In a paper slitter, two lower ring knives turn with this shaft and are pressed sideways against driven upper knives. All positions are from mid-length. Side plates 2 mm thick have their inner faces at ±147 mm. Ball bearings of 6 mm bore sit in them, their inner rings reaching from 145.1 to 150.1 mm each side. The knives, bored 8.03 mm, must slide along the shaft; they cut at ±107.5 mm. Springs push them outward from collars of 8.02 mm bore, at 80.5 to 86.5 mm, each held by one M3 set screw at the middle of its width. Each knife loads the shaft with about 10 N across its axis. For a knife change the shaft must draw out sideways through a bearing seat and leave knives, springs and collars behind. Paper dust is about. 300 a year.

Drawing out sideways rules the shape: nothing on the shaft may be thicker than the bores it slides through. So it is ground 8 mm bar of 303 stainless, with only its ends turned and two flats milled into it.

Without flats it couldn't be relied on to draw out: the collars' set screws would bite into the round and raise burrs, and the bar has only 0.01 mm of room all round in a collar and 0.015 mm in a knife. So the two flats, both on the same side, 0.5 mm deep and 10 mm long, are centred under the screws at ±83.5 mm; a burr there stays below the round.

The 8 mm part ends at ±144.6 mm, 0.5 mm short of the bearings. The journals are 5.99 mm, so the bearings slide on. Beyond each bearing a groove 5 mm across and 0.75 mm wide takes a retaining ring. It starts at 150.35 mm, which leaves 0.25 mm of play a side. With both rings off, one bearing comes out and the shaft follows through its seat. Chamfered ends find the bores. Overall length is 307 mm.

Ten newtons, 40 mm from a bearing, gives 400 N·mm, or 400 / 46.8 = 8.5 MPa at a flat. The shaft bends about 0.05 mm at the knives, little enough to keep them cutting.

The part in FreeCAD (millimetres):

```python
"""Lower knife shaft."""

import FreeCAD as App
import Part
from FreeCAD import Vector

FRAME_T = 2
SPAN = 294  # width of the paper channel between the side plates
SHAFT_D = 8
JOURNAL_D = 6
BEARING_W = 5
BEARING_FLANGE = 1.1
END_PLAY = 0.25
E_RING_GROOVE = 5
E_RING_SLOT = 0.75
BEARING_OUT = SPAN / 2 + FRAME_T + BEARING_FLANGE
BEARING_GROOVE, FREE_SHOULDER = BEARING_OUT + END_PLAY, BEARING_OUT - BEARING_W - 0.5
SHORT_END, FLAT_L, FLAT_DEPTH = SPAN / 2 + 6.5, 10, 0.5
COLLAR_SCREW_AT = 83.5  # from mid-length to the set screw of each lower knife's collar
SIDES = (-1, 1)


def cylinder(radius, start, end):
    """A cylinder along z."""
    return Part.makeCylinder(radius, end - start, Vector(0, 0, start))


def chamfered(radius, half_length, size):
    """A cylinder about the origin, with both ends chamfered."""
    bar = cylinder(radius, -half_length, half_length)
    return bar.makeChamfer(size, [e for e in bar.Edges if isinstance(e.Curve, Part.Circle)])


LEAD_IN, BEARING_JOURNAL = 0.5, JOURNAL_D - 0.01  # the bearings slide on
COLLAR_FLATS = [(z - FLAT_L / 2, SHAFT_D / 2 - FLAT_DEPTH) for z in (-COLLAR_SCREW_AT, COLLAR_SCREW_AT)]  # keep the screws' burrs below the round

r = SHAFT_D / 2
bar = chamfered(r, FREE_SHOULDER, 0.3).fuse(chamfered(BEARING_JOURNAL / 2, SHORT_END, LEAD_IN)).removeSplitter()

for start, height in COLLAR_FLATS:
    bar = bar.cut(Part.makeBox(r + 1 - height, SHAFT_D, FLAT_L, Vector(height, -r, start)))

# E-ring grooves
for s in SIDES:
    start, end = sorted((s * BEARING_GROOVE, s * (BEARING_GROOVE + E_RING_SLOT)))
    bar = bar.cut(cylinder(r, start, end).cut(cylinder(E_RING_GROOVE / 2, start, end)))

result = bar
Part.show(result)
```
